Two data ports and two push buttons sit in a pocket in the side of a warehouse robot. The plastic cover has clearance openings only and must come off without disturbing them, so they need a support of their own on the frame. 300 needed yearly.

Positions from the top of the base plate, and from the inside of the pocket's back wall:
- Four parts for 22 mm panel holes with key notch (IEC 60947-5-1), in a row at 38 mm pitch, 102.2 mm up.
- The mounting face stands 1 mm inside the pocket wall.
- Base plate: 4.76 mm steel with two 5.5 mm holes, 100 mm apart, 17 mm inside the pocket wall. Screws come from below. Lengthwise, seen from outside the robot, one hole lies 42 mm to the left of the row's middle and the other 58 mm to the right.
- A hand may push any port with 100 N.

The ports need a firm upright face on a foot, which is a plain angle: 3.04 mm S235, laser cut with all its holes, folded once and powder coated.

The upright is 152 mm wide, four pitches of 38 mm, and ends 20 mm above the hole centres, enough for the panel nuts. Each 22.3 mm hole has a 3.2 mm notch so that ports and buttons cannot turn.

The foot runs 34 mm inward, away from the cover, with two M4 clinch nuts over the base plate's holes. The screws can then be driven from below with nobody holding a nut. The plate's 5.5 mm holes leave play to line the ports up with the cover.

A 100 N push acts 102 mm up and makes 10.2 N·m. Across the foot at the nuts that is 10,200 / 217 = 47 MPa, well inside what the steel bears.

CAD program (build123d, mm):

```python
"""Port bracket.

The origin lies on top of the base plate, in the mounting face and below the row's middle; x points out toward the cover.
POCKET_Y, PORT_X, PORT_Z, BASE_Z and PORT_SCREWS are places in the robot, with heights from the floor.
"""

import math
from build123d import *

WALL = 3
POCKET_Y = -318
PORT_X = -220
PORT_PITCH = 38
PORT_Z = 142
THIN = 2.28
SHEET = 3.04
PLATE = 4.76
BEND_R = 3.2
CLINCH = {4: 5.4, 5: 6.4}
PANEL_HOLE, PANEL_KEY = 22.3, (3.2, 24.1)  # IEC 60947-5-1, with its key notch
BASE_Z = 35
FLOOR = BASE_Z + PLATE
BRACKET_FOOT = 30
PORT_PANEL_Y, PORT_SCREWS = POCKET_Y + WALL + 1, [(-205, -298), (-105, -298)]
X = Vector(1, 0, 0)
Z = Vector(0, 0, 1)
CUT = Mode.SUBTRACT
FOOTED = (Align.CENTER, Align.CENTER, Align.MIN)


def sin(a):
    return math.sin(math.radians(a))


def cos(a):
    return math.cos(math.radians(a))


def tan(a):
    return math.tan(math.radians(a))


def heading(a):
    return Vector(cos(a), sin(a), 0)


def facing(at, way):
    """The place of a round part whose z points along way."""
    return Plane(origin=at, z_dir=way).location


def block(xs, ys, zs, mode=Mode.ADD):
    with Locations((sum(xs) / 2, sum(ys) / 2, sum(zs) / 2)):
        Box(*(abs(b - a) for a, b in (xs, ys, zs)), mode=mode)


def boss(starts, way, d, length, mode=Mode.ADD):
    with Locations(*(facing(p, way) for p in starts)):
        Cylinder(d / 2, length, align=FOOTED, mode=mode)


def holes(starts, way, d, depth):
    boss(starts, way, d, depth, CUT)


PORTS = [PORT_X + k * PORT_PITCH for k in range(4)]


def flange(root, way, up, width, height, t, angle=90, radius=BEND_R):
    """Folds a flange toward up from the edge of a plate that runs out along way. root: the edge's middle, inside the bend; height: outside."""
    straight = height - (radius + t) * tan(angle / 2)
    arc = lambda r, a: Vector(r * sin(a), radius - r * cos(a))
    with BuildSketch(Plane(origin=root, x_dir=way, z_dir=way.cross(up)), mode=Mode.PRIVATE) as section:
        with BuildLine():
            for r in (radius, radius + t):
                ThreePointArc(arc(r, 0), arc(r, angle / 2), arc(r, angle))
            inner, outer = arc(radius, angle), arc(radius + t, angle)
            Polyline(inner, inner + heading(angle) * straight, outer + heading(angle) * straight, outer)
            Line((0, 0), (0, -t))
        make_face()
    extrude(section.sketch, width / 2, both=True)


def panel_holes(starts):
    """Keyed holes for 22 mm panel parts, through an upright at x = 0."""
    holes(starts, -X, PANEL_HOLE, SHEET)
    with Locations(*starts):
        Box(2 * SHEET, PANEL_KEY[0], PANEL_KEY[1] - PANEL_HOLE / 2, align=FOOTED, mode=CUT)


def angle_section(width, height, up=1, lean=0, foot=BRACKET_FOOT, t=THIN):
    """An angle with its outer corner at the origin, its foot toward -x."""
    turn = (BEND_R + t) * tan((90 - lean) / 2)
    block((-foot, -turn), (-width / 2, width / 2), (0, up * t))
    flange((-turn, 0, up * t), X, Z * up, width, height, t, 90 - lean)


with BuildPart() as bracket:
    angle_section(4 * PORT_PITCH, PORT_Z + 20 - FLOOR, foot=34, t=SHEET)
    holes([(PORT_PANEL_Y - y, x - sum(PORTS) / 4, 0) for x, y in PORT_SCREWS], Z, CLINCH[4], SHEET)
    panel_holes([(0, x - sum(PORTS) / 4, PORT_Z - FLOOR) for x in PORTS])

result = bracket.part
```
